A hinged cover on a flooded underwater vehicle needs its outer skin. Angles are about the hull's axis, up from horizontal; x runs from one end of the cover's 1,250 mm bay.

- Outside radius 810 mm, flush with neighbouring skins. The skin below ends at 2.3°; those at the ends stop at or outside x = 0 and 1,250.
- The aluminium cover frame has an outer radius of 802 mm. M6 threads: at x = 150 and 1,100, at 8°, 30°, 50° and 70°; and at 4°, at x = 265, 505, 745 and 985.
- Hinges at x = 150 and 1,100, each within 36 mm either side, reach down to 78.3°.
- A fixed upright plate stands 130 mm from the hull's centre plane. Divers' air must escape beside it.
- A latch cord hangs behind the skin from x = 1,108 to 1,160, between 17° and 26°. A diver must reach it from outside.
- Sun can warm the skin and its frame by 40 K.
- The shop can't laminate. Four a year.

The skin curves one way only, so 8 mm ABS sheet can be cut flat and laid hot over a drum. It needs no mould, and its thickness fills the step from 802 to 810 mm.

ABS grows about 2.6 mm per metre more than aluminium in 40 K. The panel is 1,244 mm long, which leaves 3 mm at each end for about 1.6 mm of growth. Its twelve holes are 14 mm wide round 8 mm shoulder screws. The outer ones, 475 mm from the middle, need 1.2 mm of their 3 mm play.

The lower edge starts at 2.65°, about 5 mm above the next skin. The upper edge stops at 79.5°, which leaves a slot of about 17 mm beside the upright plate for the air. Two notches, 84 mm wide and down to 78°, clear the hinges.

A 100 mm long opening from 20° to 27°, at x = 1,120 to 1,220, lets a hand in to the cord.

The part in CadQuery (millimetres):

```python
"""Left upper panel."""

import math
import cadquery as cq

HULL_R = 810
SKIN = 8
INNER_R = HULL_R - SKIN
ROOM = 1250  # length of the cockpit and the machinery room
WAIST, PANEL_TOP = 2.3, 80.6  # angles of the lengthwise seams
SEAM_ANGLE = 0.35
PANEL_SEAM = 6
FLOAT_HOLE = 14
HAND_HOLE_X, HAND_HOLE, HAND_HOLE_ANGLES = 30, 100, (20, 27)
DOOR_BAR_ANGLE = 4
COVER_TOP = 79.5
COVER_NOTCH, COVER_NOTCH_ANGLE = 84, 78  # round each hinge
COVER_RIBS = (150, ROOM - 150)
COVER_RIB_SCREWS, COVER_BAR_SCREWS = (8, 30, 50, 70), (-360, -120, 120, 360)


def polar(r, angle):
    return r * math.cos(math.radians(angle)), r * math.sin(math.radians(angle))


def sector(x0, x1, r0, r1, a0, a1):
    middle = (a0 + a1) / 2
    return (
        cq.Workplane("YZ", origin=(x0, 0, 0))
        .moveTo(*polar(r0, a0))
        .lineTo(*polar(r1, a0))
        .threePointArc(polar(r1, middle), polar(r1, a1))
        .lineTo(*polar(r0, a1))
        .threePointArc(polar(r0, middle), polar(r0, a0))
        .close()
        .extrude(x1 - x0)
    )


def skin_screws():
    """Station and angle of a panel's screws."""
    return [(ROOM / 2 + x, DOOR_BAR_ANGLE) for x in COVER_BAR_SCREWS] + [(x, a) for x in COVER_RIBS for a in COVER_RIB_SCREWS]


def cover_windows():
    """Stations and angles of the hand hole and of the notches round the hinges."""
    x = ROOM - HAND_HOLE_X - HAND_HOLE
    return [(x, x + HAND_HOLE, *HAND_HOLE_ANGLES), *[(rib - COVER_NOTCH / 2, rib + COVER_NOTCH / 2, COVER_NOTCH_ANGLE, PANEL_TOP) for rib in COVER_RIBS]]


panel = sector(PANEL_SEAM / 2, ROOM - PANEL_SEAM / 2, INNER_R, HULL_R, WAIST + SEAM_ANGLE, COVER_TOP)

for x0, x1, *angles in cover_windows():
    panel = panel.cut(sector(x0, x1, INNER_R - 1, HULL_R + 1, *angles))

for x, angle in skin_screws():
    across = cq.Plane(origin=(x, *polar(INNER_R - 1, angle)), xDir=(1, 0, 0), normal=(0, *polar(1, angle)))
    panel = panel.cut(cq.Workplane(across).circle(FLOAT_HOLE / 2).extrude(SKIN + 2))

result = panel
```
